The drone's tank drops onto two seats, one on each frame rail, and two rubber pads farther forward. It must be held there until someone lifts it out.

Under the tank is a plastic key, 10 mm wide, 44 mm long and 20 mm deep. Datum is the key's centre on the tank's level underside. The rail's top face lies 39.5 mm below that point. It is 20 mm wide and falls 11.6 degrees toward the rear. The rail's wall is 3 mm aluminium and may be drilled. The key has a 6 mm cross hole, 11 mm behind the datum and 10 mm down, for a 5 mm detent pin that also passes through the seat. The tank's underside is flat to about 17 mm behind the datum; from there it rounds upward with a 12 mm radius.

Load is 250 N downward: half a full tank, 24 kg, at full thrust, with nothing counted for the pads. Pesticide gets everywhere. We build 4,000 a year, and one design must do for left and right.

The seat turns a sloping rail into a level support, so it is a wedge. Its foot is 20 x 58 mm, as wide as the rail, and its top is cut 11.6 degrees to the foot. It stands about 33 mm high in front and 45 behind.

A pocket open at the top takes the key. It is 12 mm wide and 50 mm long at its floor and widens upward, so the key drops in with about 1 mm of play on each side. The rim left round it has about 400 mm² of area, but its rear end lies under the tank's rounded edge. About 300 mm² bears, and 250 N presses on it with 0.8 MPa.

A 5.2 mm hole goes straight across for the detent pin. Two tapping screws in the pocket's 2.5 mm floor hold the seat to the rail. Their heads stay well under the key.

Without a drain the pocket would hold over 10 ml of pesticide, just where someone draws the pin. A 4 mm hole through its rear wall empties it onto the rail. The floor falls that way, and the hole reaches 0.2 mm below it, so no lip holds liquid back.

I injection mould it in glass-filled nylon. Outside and pocket both draft along one direction, and the pin's hole and the drain are drilled. The seat is symmetrical across the rail, so it serves both sides.

CAD program (OpenSCAD, mm):

```openscad
/*
Tank seat. The origin is the middle of its foot, on the rail's top face; y runs down the rail to the rear, and z stands square to it.
The brief's datum lies at y -1.9, z 38.7.
*/

$fn = 96;
eps = 0.3;

FRAME_LEAN = 7.5;
FRAME_AT = [0, 6, 480];
PIN_Y = 227;
PIN_Z = 71;
BEAM_W = 30;
BEAM_Y = 7;
BEAM_IN = BEAM_Y + BEAM_W / 2;
RAIL_W = 20;
RAIL_H = 60;
RAIL_SLOPE = atan2(PIN_Z, PIN_Y - BEAM_IN);
DRAFT = 1;
WALL = 2.5;
TANK_SHOULDER = 538;
TANK_KEY = [10, 44, 20];
TANK_PIN_D = 5;  // through seat and key
TANK_PIN_Y = 76;
TANK_PIN_Z = TANK_SHOULDER - TANK_KEY[2] / 2;
SEAT_Y = 48;
SEAT_L = 58;
SEAT_SCREW = 15;
SEAT_SCREW_D = 4.2;
DRAIN_D = 4;

// Carries children from the machine's frame of reference into the seat's.
module in_seat() {
    translate([0, -SEAT_Y, -RAIL_H / 2])
        rotate([RAIL_SLOPE - FRAME_LEAN, 0, 0])
            translate(-FRAME_AT)
                children();
}

// A block with round corners from z0 to z1, narrowing by the draft on its way.
module pad(w, l, z0, z1, r, draft = 0) {
    h = z1 - z0;
    hull()
        for (x = [-1, 1], y = [-1, 1])
            translate([x * (w / 2 - r), y * (l / 2 - r), z0])
                cylinder(h = h, r1 = r, r2 = r - h * tan(draft));
}

module tank_seat_moulding() {
    difference() {
        pad(RAIL_W, SEAT_L, 0, 60, 5, DRAFT);

        // level top, under the tank's shoulder
        in_seat()
            translate([-RAIL_W, 0, TANK_SHOULDER])
                cube([2 * RAIL_W, 150, 60]);

        // pocket
        pad(RAIL_W - 2 * WALL - 3, SEAT_L - 2 * WALL - 3, WALL, 60, 1.5, -0.6);

        // screws into the rail
        for (y = [-SEAT_SCREW, SEAT_SCREW])
            translate([0, y, -eps])
                cylinder(d = SEAT_SCREW_D, h = WALL + 2 * eps);
    }
}

module seat_holes() {
    // tank pin
    in_seat()
        translate([0, TANK_PIN_Y, TANK_PIN_Z])
            rotate([0, 90, 0])
                cylinder(d = TANK_PIN_D + 0.2, h = RAIL_W + 2 * eps, center = true);

    // the drain reaches 0.2 below the pocket's floor
    translate([0, SEAT_L / 2 + 0.3, WALL + DRAIN_D / 2 - 0.2])
        rotate([90, 0, 0])
            cylinder(d = DRAIN_D, h = WALL + 1.5 + 2 * 0.3);
}

difference() {
    tank_seat_moulding();
    seat_holes();
}
```
